Until a garage fits the wiper arms, the bare shaft ends of a new wiper module need protecting from knocks and dirt in the carton; the protector is then pulled off by hand and thrown away. From its tip, each shaft has about 9 mm of M10 x 1.25 thread, then a serrated cone that grows from 11.5 mm at 10.5 mm to 14 mm at 18 mm, and a 14 mm shank. A plastic shield, 22 mm across, begins 20 mm from the tip and must not be pushed. The protector has to stay on in transit without tools or glue and must not harm the thread. Two go on each module, 60,000 a year.

It is thrown away after one use, so it should be one cheap moulding: LDPE, soft enough to grip a steel thread without marking it.

The cap is a cup 20.5 mm high and 18 mm across. Its floor rests on the shaft's tip and its mouth stops 0.5 mm short of the shield, so thread and cone are both covered. The inside narrows from 15.6 to 14.8 mm and clears the 14 mm shank.

Only eight ribs near the floor touch the thread. Their tips stand on a 9.6 mm circle at the floor and, with their draft, on a 9.7 mm circle at the top, so a 10 mm thread crushes each by 0.14 to 0.18 mm. Narrow ribs take up the tolerance of thread and moulding with a light push, where a full bore would be either loose or stiff. The wall is about 1.2 mm, with a little over 1° of draft inside and out, and the mouth ends in a 21 mm rim.

The model, in OpenSCAD:

```openscad
/*
Thread cap, mouth up. z = 0 is the underside of its floor; the shaft's tip rests at z = 1.

CONE_TOP, SHAFT_TIP and SHIELD_END are heights on the shaft, counted from a point 35 mm up from its tip.
*/

$fn = 96;

CONE_TOP = -17;
SHAFT_TIP = -35;
ARM_THREAD = 10;
SHIELD_END = CONE_TOP + 2;  // leaves the arm room to be drawn down its cone
CAP_D = 18;
CAP_RIM_D = 21;
CAP_T = 1;
CAP_GRIP = 0.2;

high = SHIELD_END - SHAFT_TIP + CAP_T - 0.5;
r = CAP_D / 2;
rim = CAP_RIM_D / 2;

RIM_FILLET = 0.5;  // under the rim
FLOOR_FILLET = 1;  // inside, around the floor
BASE_FILLET = 2;

RIB_H = 5;
RIB_TAPER = 0.7;
eps = 0.01;

function unit(v) = v / norm(v);

// arc of the given radius that rounds corner p, from the side of a to the side of b
function fillet(a, p, b, radius, steps = $fn / 4) =
    let (
        u = unit(a - p),
        v = unit(b - p),
        half = acos(u * v) / 2,
        mid = unit(u + v),
        across = unit(u - v),
        centre = p + mid * radius / sin(half)
    )
    [for (i = [0:steps])
        let (t = (90 - half) * (1 - 2 * i / steps))
        centre + radius * (across * sin(t) - mid * cos(t))];

module shell() {
    p = [
        [0, 0], [r - 0.4, 0], [r, high - CAP_T], [rim, high - CAP_T],
        [rim, high], [r - 1.2, high], [r - 1.6, CAP_T], [0, CAP_T],
    ];
    rotate_extrude()
        polygon(concat(
            [p[0]],
            fillet(p[0], p[1], p[2], BASE_FILLET),
            fillet(p[1], p[2], p[3], RIM_FILLET),
            [p[3], p[4], p[5]],
            fillet(p[5], p[6], p[7], FLOOR_FILLET),
            [p[7]]
        ));
}

module rib_profile() {
    polygon([[0, 0.15], [0, -0.15], [1, -0.6], [3.1, -0.6], [3.1, 0.6], [1, 0.6]]);
}

// crush ribs that grip the thread
module rib() {
    translate([ARM_THREAD / 2 - CAP_GRIP, 0, CAP_T / 2])
        hull() {
            linear_extrude(eps)
                rib_profile();
            translate([0, 0, RIB_H - eps])
                linear_extrude(eps)
                    offset(delta = -RIB_H * tan(RIB_TAPER))
                        rib_profile();
        }
}

union() {
    shell();
    for (i = [0:7])
        rotate(i * 360 / 8)
            rib();
}
```
